This skeleton of a robot's charging and water station stands on the floor and carries housing and units.

x left from the middle, z from the floor, d forward from the housing's rear edge.

- Housing: 435 mm wide inside at the rear, sides lean in 1°, 667 high; M4 screws through both sides at d 80, z 60 and 559; its front foot leaves d 154
- Floor anchors M8: x ±120, d 80
- Feet: 3 mm high, 20 mm across, glued under the floor sheet at x ±180, d 16 and 140
- Charger: x -110, z 515, M4 at ±45, ±115; loses about 50 W
- Control board: x 90, z 520, M3 at ±40, ±25
- Inlet valve and drain pump: x -78 and 78, z 170, M4 at ±28 and ±42; 21 and 20 mm tails pass to the wall
- Stiff steel water bay: M4 on the back at x 151 (z 50, 315) and x -151 (z 185, 315); on the floor at x 151, d 40 and 130
- Right side: access opening, 100 × 256 mm, at d 90, z 385; its cover is held by M4 at d 60, z 245 and 525
- Left side: mains socket with a 28 mm ring nut inside, at d 45, z 277; M4 earth screw on the back at x 185, z 220
- A docking robot pushes with up to 430 N at z 310
- Damp; 3,000 a year

Back, floor and two side flanges come from one 2 mm sheet of S235, laser-cut, bent and powder coated. One piece keeps every unit's hole in position without welding.

The docking push decides the structure. It bends the corner between back and floor with 430 N × 305 mm = 131 N m. About 411 mm of 2 mm sheet has 274 mm³, so the corner alone would see 480 MPa and yield. The frame therefore relies on the water bay, which is screwed to both back and floor and turns the corner into a braced one. How the floor sheet stands the pull of the anchors is to be tested. The feet hold this sheet 3 mm off the floor, and with nothing in that gap, tightening the anchors would bend the sheet down. A stainless steel washer, 28 mm across and 3 mm thick with a 9 mm hole, is therefore glued under the sheet at each anchor hole.

The flanges lean with the housing. The left one is 94 mm deep, the right one 150, since it surrounds the access opening. The M4 screw points are holes for self-clinching nuts, as 2 mm is thin for M4 threads. Two rows of slots let the charger's heat out.

Powder coat insulates, and under the earth screw it would leave no sure contact with the frame. A circle of 12 mm round its hole is therefore masked on both faces before coating. Bare S235 rusts in the damp, so what still shows of it is varnished once the earth screw is tight.

The model, in build123d:

```python
"""Station frame. x and z are the brief's; y runs to the back and the housing's rear edge lies at y 540, so d = 540 - y."""

import math
from functools import cache
from build123d import *

SIDES = (1, -1)
UP = (0, 0, 1)
DOWN = (0, 0, -1)
LEFT = (1, 0, 0)
BACK = (0, 1, 0)
FRONT = (0, -1, 0)
CUT = Mode.SUBTRACT
CLINCH = {4: (5.4, 7.9), 5: (6.4, 8.7)}  # hole and body of a self-clinching nut
THIN = 2
SHELL_WALL = 3.5
DRAFT = 1
STATION_BOARD = (90, 60)
BOARD_EDGE = 5
STANDOFF = (4.2, 8)
STATION_REAR = 540
STATION_HALF = 221
STATION_H = 667
STEP_Y = 382
STATION_FOOT = 3
ANCHORS, ANCHOR_D = [(120, 460), (-120, 460)], 9  # for M8 floor anchors; a washer as thick as the feet is glued under each hole
STATION_BUTTON, STATION_INLET, STATION_SCREWS = (381, 432), (495, 277), [(460, 559), (460, 60)]
FILL = (-78, 310)
DRAIN = (78, 310)
SERVICE = (120, 310)
SERVICE_AT = (450, 385)
SERVICE_SCREWS = [(30, -140), (30, 140)]
BAY_HALF = 140
CHARGER_AT, INLET_VALVE_AT, STATION_BOARD_AT, DRAIN_PUMP_AT = (-110, 515), (FILL[0], 170), (90, 520), (DRAIN[0], 170)


def sin(degrees):
    return math.sin(math.radians(degrees))


def cos(degrees):
    return math.cos(math.radians(degrees))


def tan(degrees):
    return math.tan(math.radians(degrees))


def across(y):
    """Sketch plane with x and z; it extrudes toward the front."""
    return Plane.XZ.offset(-y)


def spot(x, y, z, way=UP):
    """A place whose own z points along way."""
    way = Vector(way).normalized()
    guide = Vector(BACK if abs(way.X) > 0.9 else LEFT)
    return Location(Plane((x, y, z), x_dir=guide - way * guide.dot(way), z_dir=way))


def face_of(*corners):
    """A flat face through corners (x, y) or (x, y, radius)."""
    points, ends = [Vector(c[0], c[1]) for c in corners], []
    for k, corner in enumerate(corners):
        here, radius = points[k], corner[2] if len(corner) > 2 else 0
        before, after = (points[k - 1] - here).normalized(), (points[(k + 1) % len(points)] - here).normalized()
        half = before.get_angle(after) / 2
        reach = radius / tan(half)
        ends.append((here + before * reach, radius and here + (before + after).normalized() * (radius / sin(half) - radius), here + after * reach))
    edges = []
    for (start, middle, end), following in zip(ends, ends[1:] + ends[:1]):
        edges += [Edge.make_three_point_arc(start, middle, end)] if (end - start).length > 1e-6 else []
        edges += [Edge.make_line(end, following[0])] if (following[0] - end).length > 1e-6 else []
    face = Face(Wire(edges))
    return face if face.normal_at().Z > 0 else -face


def outline(*corners, mode=Mode.ADD):
    add(face_of(*corners), mode=mode)


def mirrored(*corners):
    """The corners of the half at +x, followed by their mirror images."""
    return [*corners, *((-c[0], *c[1:]) for c in reversed(corners))]


def discs(centres, d, mode=Mode.ADD):
    with Locations(*centres):
        Circle(d / 2, mode=mode)


def rod(d, z0, z1, at=(Location(),), mode=Mode.ADD, taper=0):
    """A round from z0 to z1 along the z of each place; it narrows toward z1 by taper."""
    with Locations(*(place * Pos(0, 0, z0) * Rot(0 if z1 > z0 else 180, 0, 0) for place in at)):
        length, align = abs(z1 - z0), (Align.CENTER, Align.CENTER, Align.MIN)
        if taper:
            Cone(d / 2, d / 2 - length * tan(taper), length, align=align, mode=mode)
        else:
            Cylinder(d / 2, length, align=align, mode=mode)


def holes(places, d, depth, start=0):
    """Holes into the work under each screw's place."""
    rod(d, -start, -depth, places, CUT)


def bend(a, b, outward, fold, t, flat=0, angle=90):
    """A bend of inner radius t, and its flange, on the sheet edge from a to b. The edge is that of the face inside the bend."""
    a, b, u, v = Vector(a), Vector(b), Vector(outward).normalized(), Vector(fold).normalized()
    on = lambda radius, turn: a + v * t + (u * sin(turn) - v * cos(turn)) * radius
    run = (u * cos(angle) + v * sin(angle)) * flat
    inner, outer = ([on(radius, turn) for turn in (0, angle / 2, angle)] for radius in (t, 2 * t))
    tip = [inner[2], inner[2] + run, outer[2] + run, outer[2]] if flat else [inner[2], outer[2]]
    edges = [Edge.make_three_point_arc(*inner), *(Edge.make_line(p, q) for p, q in zip(tip, tip[1:])), Edge.make_three_point_arc(*outer), Edge.make_line(outer[0], inner[0])]
    add(Solid.extrude(Face(Wire(edges)), b - a))


def station_side(s, y, z):
    return spot(s * (STATION_HALF - (STATION_REAR - y) * tan(DRAFT)), y, z, (s * cos(DRAFT), -sin(DRAFT), 0))


STATION_PLACES = [station_side(s, y, z) for s in SIDES for y, z in STATION_SCREWS]
STATION_SOCKETS = [station_side(1, *STATION_BUTTON), station_side(1, *STATION_INLET)]
SERVICE_PLACE = station_side(-1, *SERVICE_AT) * Pos(0, 0, -SHELL_WALL)
SERVICE_PLACES = [SERVICE_PLACE * Pos(x, y, THIN) for x, y in SERVICE_SCREWS]


def on_wall(y, centre, *offsets):
    """Places that face the front, round a centre (x, z) on an upright sheet at y."""
    return [spot(centre[0] + dx, y, centre[1] + dz, FRONT) for dx, dz in offsets]


def board_holes(size):
    return [(a * (size[0] / 2 - BOARD_EDGE), b * (size[1] / 2 - BOARD_EDGE)) for a in SIDES for b in SIDES]


CHARGER_HOLES, INLET_VALVE_HOLES, DRAIN_PUMP_HOLES = [(x, z) for x in (-45, 45) for z in (-115, 115)], [(-28, 0), (28, 0)], [(-42, 0), (42, 0)]
STATION_WALL = STATION_REAR - 2 * THIN
STATION_UNITS = [*on_wall(STATION_WALL, CHARGER_AT, *CHARGER_HOLES), *on_wall(STATION_WALL, INLET_VALVE_AT, *INLET_VALVE_HOLES), *on_wall(STATION_WALL, DRAIN_PUMP_AT, *DRAIN_PUMP_HOLES)]
STATION_STANDOFFS = on_wall(STATION_WALL + THIN, STATION_BOARD_AT, *board_holes(STATION_BOARD))
EARTH_PLACE = spot(185, STATION_WALL, 220, FRONT)  # masked 12 mm across on both faces before powder coating
BAY_PLACES = [*on_wall(STATION_WALL - THIN, (0, 0), *((s * (BAY_HALF + 11), z) for s, z in ((1, 50), (1, 315), (-1, 185), (-1, 315)))), *(spot(BAY_HALF + 11, y, STATION_FOOT + 2 * THIN) for y in (410, 500))]


@cache
def make_station_frame():
    half = STATION_HALF - SHELL_WALL - 2 * THIN - 0.12
    low, high = STATION_FOOT + 2 * THIN, STATION_H - SHELL_WALL - 2
    with BuildPart() as part:
        with BuildSketch(across(STATION_WALL + THIN)):
            outline(*mirrored((half - 8, low), (half - 8, low + 8, 1), (half, low + 8), (half, high - 70), (half - 4, high - 70, 1), (half - 4, high, 52)))
            discs([INLET_VALVE_AT, DRAIN_PUMP_AT], 23, CUT)
            with Locations((10, 400)), GridLocations(12, 0, 9, 1):  # air for the charger
                SlotOverall(50, 5, rotation=90, mode=CUT)
            with Locations((STATION_BOARD_AT[0], 610)), GridLocations(12, 0, 9, 1):
                SlotOverall(50, 5, rotation=90, mode=CUT)
        extrude(amount=THIN)
        bend((8 - half, STATION_WALL, low), (half - 8, STATION_WALL, low), DOWN, FRONT, THIN, STATION_WALL - STEP_Y - 10)
        for s in SIDES:
            bend((s * half, STATION_WALL, low + 8), (s * half, STATION_WALL, high - 70), (s, 0, 0), FRONT, THIN, 90 if s > 0 else 146, 90 + DRAFT)
        with BuildSketch(SERVICE_PLACE):
            RectangleRounded(SERVICE[0] - 20, SERVICE[1] - 54, 8)
        extrude(amount=4, both=True, mode=CUT)
        holes(STATION_PLACES + SERVICE_PLACES + BAY_PLACES, CLINCH[4][0], 8)
        holes([Pos(x, y, STATION_FOOT + THIN) for x, y in ANCHORS], ANCHOR_D, THIN)
        with BuildSketch(STATION_SOCKETS[1]), Locations((-40, 0)):  # clears the mains inlet
            SlotCenterToCenter(80, 32)
        extrude(amount=-10, mode=CUT)
        holes([*STATION_UNITS, EARTH_PLACE], CLINCH[4][0], THIN)
        rod(STANDOFF[0], 0, THIN, STATION_STANDOFFS, CUT)
    return part.part


result = make_station_frame()
```
